Small locking pieces hold the collars, deck and head of a toy rover on its flat mast. A child pushes each one through the mast from the front with a thumb and can pull it out again. Datum: centre of the mast's hole, on its front face.

- Mast: 2.5 thick, 15 wide at most holes and 10 at the top one.
- Hole: 4.4 wide, 2.4 high.
- A collar rests on the key 1.25 above the datum. It is an oval 23 wide and 14 deep, centred on the mast, so it reaches 5.75 beyond each face of it. The key should stay hidden under it.
- The same key lies on top of the upper deck and the head's floor to lock them down.
- Load: a collar's weight, under 1 g, or a light upward pull.
- Five in each rover, 100,000 a year.

The key must stop at the right depth by itself, so it is a T. The cap, 9.5 mm wide and 3.3 mm deep, meets the mast's front and gives the thumb something to push and the fingers something to pull. The shank is 4.5 mm wide in a 4.4 mm hole, and 2.5 mm plywood fills its 2.4 mm height. Both directions grip lightly without glue.

At 6 mm long, the shank stands 3.5 mm out behind the mast. A collar then rests on wood both in front and behind, and both ends stay inside its 5.75 mm reach. The nose is rounded to 2 mm to find the hole. The cap's outer corners have a 2.2 mm radius and its heels 1 mm.

So small a shape nests in the gaps between larger pieces on a laser-cut sheet, which suits 100,000 a year with no tool.

The part in build123d (millimetres):

```python
"""Mast key. A cap that stops on the mast's front, and a round-nosed shank through it. Origin: the middle of the shoulder's lower edge, 1.25 below the datum."""

from build123d import *

PLY = 2.5  # set to each batch of sheet as measured; the mast's hole must be cut 0.1 lower than this
KEY_W, KEY_CAP, KEY_R, KEY_HEEL_R = 9.5, 3.3, 2.2, 1
SHANK_W, SHANK_L, SHANK_R = 4.5, 6, 2

with BuildPart() as key:
    with BuildSketch() as outline:
        Rectangle(KEY_W, KEY_CAP, align=(Align.CENTER, Align.MAX))
        fillet(outline.vertices().group_by(Axis.Y)[0], KEY_R)
        fillet(outline.vertices().group_by(Axis.Y)[-1], KEY_HEEL_R)
        Rectangle(SHANK_W, SHANK_L, align=(Align.CENTER, Align.MIN))
        fillet(outline.vertices().group_by(Axis.Y)[-1], SHANK_R)
    extrude(amount=PLY)

result = key.part
```
